On top of a controller, two-core leads plug onto studs, and this piece is one such live stud: it carries up to 0.35 A at 9 V from the circuit board to the plug. Measured down from the port's top face, it passes a 1.7 mm hole through a plastic block 8.2 mm deep, then a 1.6 mm plated hole in a board 1.6 mm thick. Above the face the plug's socket needs a stud 4.8 mm across and 1.7 mm high, gripped by friction and pulled off by hand many times. The same pieces, six to a block, are all that holds the block down on the board. Twelve are needed, once.

One solid piece does both jobs: its head is the stud, and the head's underside clamps the plastic block. I turn it from free-cutting brass bar, which solders well, and plate it with nickel against wear and tarnish from the plugs.

The head is 4.8 mm across and 1.7 mm high, with a 0.3 mm chamfer to lead the plug on. The shank is 1.3 mm thick, which leaves 0.15 mm a side for solder in the board. At 0.35 A over 1.33 mm² it stays cold. It is 11 mm long, so 1.2 mm stands out under the board for the joint, and its end is chamfered to find the hole. A shank this thin bends away from the tool, so it is cut to size in one pass, with the full bar still behind the cut.

The model, in CadQuery:

```python
"""Port contact."""

import cadquery as cq

STUD_D = 4.8
STUD_H = 1.7
LEAD_IN = 0.3
CONTACT_D, CONTACT_L = 1.3, 11

stud = cq.Workplane("XY").circle(STUD_D / 2).extrude(STUD_H).faces(">Z").chamfer(LEAD_IN)

result = (
    cq.Workplane("XY")
    .circle(CONTACT_D / 2)
    .extrude(-CONTACT_L)
    .faces("<Z")
    .chamfer(LEAD_IN)
    .union(stud)
)
```
